When a locking clamp is released, a spring must swing its jaw open and keep a sliding link against its stop. One end goes in a 3.5 mm hole in the jaw, where the plate is 2.6 mm thick; the jaw's full thickness of 5.5 mm begins about 5 mm from the hole. The other end hooks over a steel tab 2 mm wide. With the clamp shut the spring measures 43 mm over its ends, and with the jaw wide open about 11 mm less. It must pull with at least 3 N in every position, and lightly enough when shut not to trouble the hand. It runs inside a channel 5.8 mm wide. The need is 100,000 a year.

The two ends draw together as the jaw opens, so this is an extension spring, and it must still be stretched at its shortest. It has 23 coils of 0.6 mm spring wire, 4.5 mm outside, which leaves 0.65 mm a side in the channel.

The rate is 81,500 x 0.6⁴ / (8 x 3.9³ x 23) = 0.97 N/mm. The free length is 27.8 mm, so the spring is stretched by 15 mm when shut and pulls 14.5 N. Wide open about 4 mm of stretch is left, for about 4 N. The highest shear stress is about 820 MPa with the coil's curvature counted, which suits hard-drawn spring wire.

The hooks are 3.3 mm wide inside, so they span the 2.6 mm plate and the tab. The front hook has a long shank, 9.5 mm in all, which starts the coils beyond the thick part of the jaw. An automatic coiler winds and hooks it, and it is then stress relieved.

CAD program (FreeCAD, mm):

```python
"""Spring. Along z from the end of its front hook, stretched as it sits."""

import math

import FreeCAD as App
import Part
from FreeCAD import Vector

WIRE_D, COIL_R, COILS, COIL_PITCH = 0.6, 1.95, 23, 1.25
SPRING_D = 2 * COIL_R + WIRE_D
FRONT_HOOK, REAR_HOOK = 9.5, SPRING_D  # the front one has a long shank
KNEE_R, HOOK_END = 0.9, 1


def hook_points(start, way, reach):
    out, across = Vector(1, 0, 0).cross(way), Vector(-2 * COIL_R, 0, 0)
    knee = start + (way + out) * KNEE_R
    knee_mid = start + out * KNEE_R + (way - out) * (KNEE_R / math.sqrt(2))
    hook = knee + out * (reach - SPRING_D / 2 - KNEE_R)
    hook_mid = hook + across * 0.5 + out * COIL_R
    return out, knee_mid, knee, hook, hook_mid, hook + across, hook + across - out * HOOK_END


helix = Part.makeHelix(COIL_PITCH, COILS * COIL_PITCH, COIL_R)
coil = helix.translated(Vector(0, 0, FRONT_HOOK)).Edges[0]
front, rear = coil.valueAt(coil.FirstParameter), coil.valueAt(coil.LastParameter)
front_way = coil.tangentAt(coil.FirstParameter) * -1
rear_way = coil.tangentAt(coil.LastParameter)

front_out, front_bend, front_knee, front_hook, front_mid, front_far, front_tip = hook_points(
    front, front_way, FRONT_HOOK
)
rear_out, rear_bend, rear_knee, rear_hook, rear_mid, rear_far, rear_tip = hook_points(
    rear, rear_way, REAR_HOOK
)

path = Part.Wire(
    [
        Part.LineSegment(front_tip, front_far).toShape(),
        Part.Arc(front_far, front_mid, front_hook).toShape(),
        Part.LineSegment(front_hook, front_knee).toShape(),
        Part.Arc(front_knee, front_bend, front).toShape(),
        coil,
        Part.Arc(rear, rear_bend, rear_knee).toShape(),
        Part.LineSegment(rear_knee, rear_hook).toShape(),
        Part.Arc(rear_hook, rear_mid, rear_far).toShape(),
        Part.LineSegment(rear_far, rear_tip).toShape(),
    ]
)

profile = Part.Wire([Part.makeCircle(WIRE_D / 2, front_tip, front_out)])
spring = path.makePipeShell([profile], True, False)

result = spring
Part.show(result)
```
